- Sits between two ring magnets that push against each other, and turns their field outwards through a moving coil.
- Magnets: 8.6 mm outside, 4.55 inside, bonded to both faces.
- All three are threaded on a stainless tube of 4.5 mm.
- The coil's carrier, 9.1 mm inside, passes over the stack without touching.
- The coil is 14.8 mm long and travels 12 mm; the ring should stay inside it throughout, so that the force holds up.
- Yearly need: 200.

The ring must carry flux, so it is soft steel: 11SMnPb30, turned complete from the bar and nickelled against rust.

Its length is the one real choice. The coil is 2.8 mm longer than its travel, and a ring longer than that would leave the winding at one end. At 2 mm there is 0.8 mm to spare. It isn't made shorter, because its rim has to pass the flux of both magnets.

Outside it matches the magnets at 8.6 mm and leaves 0.25 mm to the coil's carrier. The 4.55 mm bore centres it on the tube with room for adhesive. The outer edges are broken by only 0.1 mm, to keep the rim wide; one end of the bore has a 0.3 mm lead-in for the tube.

CAD program (CadQuery, mm):

```python
"""Pole ring."""

import cadquery as cq

LEAD = 0.3
BOND_PLAY = 0.05
GUIDE_D = 4.5
MAGNET_D = 8.6
POLE_L = 2
MAGNET_BORE = GUIDE_D + BOND_PLAY

pole = (
    cq.Workplane("XY")
    .circle(MAGNET_D / 2)
    .circle(MAGNET_BORE / 2)
    .extrude(POLE_L)
    .faces("<Z or >Z")
    .edges(cq.selectors.RadiusNthSelector(-1))
    .chamfer(0.1)
    .faces(">Z")
    .edges(cq.selectors.RadiusNthSelector(0))
    .chamfer(LEAD)
)

result = pole
```
